A cylinder drives a guided tool plate through this part. Rod and guides are never quite in line, so it must move sideways in the plate and still pass on push and pull. Lengths run back from the floor of the plate's pocket.

- Piston rod: M16 x 1.5, its end 64 mm back when the slide is in; 20 mm of thread must engage. The rod's own nut locks the joint.
- Push 1,178 N against the pocket's floor; pull 990 N against a retaining ring.
- Ring: a recess 33.5 mm in diameter and 6.25 mm deep from the floor, then a 26.5 mm hole.
- Float: at least 0.5 mm each way sideways; end play below 0.5 mm.
- It passes through a 40 mm bore.
- Fitters turn it onto the rod with a spanner, or with an 8 mm hexagon key through a 12 mm hole in the plate.
- 600 a year, in oil mist.

The part is a long sleeve with a flange, so it is turned and tapped from free-cutting steel bar. The flats are milled and the socket broached, and zinc plating protects it.

Its length is 64 + 20 = 84 mm. The thread is 28 mm deep, so the rod doesn't reach its end when the plate's position is set.

The flange is 32 mm in diameter and 6 mm thick, and the stem is 25 mm. In the ring that gives 0.75 mm of float all round and 0.25 mm of end play. Pulling, the flange bears on a ring from 26.5 to 31 mm, 203 mm², at 4.9 MPa.

The tail has flats 22 mm apart and 16 mm long for a spanner, with 3 mm of wall left over the thread. The flange's face has a hexagon socket, 8.1 mm across flats and 8 mm deep. It is drilled to 11 mm first, so the broach's chips have somewhere to go.

CAD program (CadQuery, mm):

```python
"""Rod coupling. The flange's face is z = 0. The far end takes the M16 x 1.5 piston rod of an ISO 15552 cylinder."""

import math
import cadquery as cq

STAND_OFF = 3  # the coupling is set to this gap between plate and body; the cylinder's cushioned rear cap ends the return there
EDGE = 0.5  # broken edges, and the mouths of holes
DRILL_POINT = 140
RUN_OUT = 3  # pitches of drilled hole under a blind thread
BODY_L = 200
NOTCH_L = 84
BRIDGE_L = BODY_L - NOTCH_L
ROD_M, ROD_PITCH, ROD_TAP_DRILL = 16, 1.5, 14.5
ROD_END = 69  # from the seat to the end of the retracted piston rod
ROD_ENGAGED = 20  # the cylinder's own rod nut locks the coupling there
POCKET_DEPTH = 14
FLANGE_D, FLANGE_T = 32, 6
STEM_D = 25
COUPLING_L = POCKET_DEPTH + STAND_OFF + BRIDGE_L - ROD_END + ROD_ENGAGED
COUPLING_THREAD = 28
FLATS_AF, FLATS_L = 22, 16
SOCKET_AF = 8.1  # for the 8 mm key of ISO 2936; a socket to ISO 4762 is 8.025 to 8.175 when plated
SOCKET_DEPTH, SOCKET_DRILL, SOCKET_DRILLED = 8, 8.2, 11
SIDES = (-1, 1)


def point_length(d):
    return d / 2 / math.tan(math.radians(DRILL_POINT / 2))


def drilled_depth(depth, pitch):
    return depth + RUN_OUT * pitch


def sunk(d, depth):
    """A flat-bottomed hole."""
    return cq.Workplane("XY").circle(d / 2).extrude(-depth)


def mouth(d, lead=EDGE):
    """The 45 degree lead-in of a hole."""
    return (
        cq.Workplane("XZ")
        .polyline([(0, 0), (d / 2 + lead, 0), (d / 2 - lead, -2 * lead), (0, -2 * lead)])
        .close()
        .revolve(360, (0, 0, 0), (0, 1, 0))
    )


def drilled(d, depth):
    """A blind hole that ends in the drill's point."""
    return (
        cq.Workplane("XZ")
        .polyline([(0, 0), (d / 2, 0), (d / 2, -depth), (0, -depth - point_length(d))])
        .close()
        .revolve(360, (0, 0, 0), (0, 1, 0))
    )


def tapped(m, depth, pitch, drill):
    """A blind thread with its run-out and lead-in."""
    return drilled(drill, drilled_depth(depth, pitch)).union(sunk(m, depth)).union(mouth(m))


flange = cq.Workplane("XY").circle(FLANGE_D / 2).extrude(-FLANGE_T).edges("%CIRCLE").chamfer(EDGE)
stem = cq.Workplane("XY").circle(STEM_D / 2).extrude(-COUPLING_L).faces("<Z").edges().chamfer(EDGE)
flats = (
    cq.Workplane("XY", origin=(0, 0, -COUPLING_L))
    .pushPoints([(0, side * (FLATS_AF + STEM_D) / 2) for side in SIDES])
    .rect(STEM_D, STEM_D)
    .extrude(FLATS_L)
)
rod_thread = (
    tapped(ROD_M, COUPLING_THREAD, ROD_PITCH, ROD_TAP_DRILL)
    .rotate((0, 0, 0), (1, 0, 0), 180)
    .translate((0, 0, -COUPLING_L))
)
socket = cq.Workplane("XY").polygon(6, SOCKET_AF / math.cos(math.radians(30))).extrude(-SOCKET_DEPTH)

coupling = (
    flange.union(stem)
    .cut(flats)
    .cut(rod_thread)
    .cut(drilled(SOCKET_DRILL, SOCKET_DRILLED))
    .cut(mouth(SOCKET_DRILL, 2 * EDGE))
    .cut(socket)
)

result = coupling
```
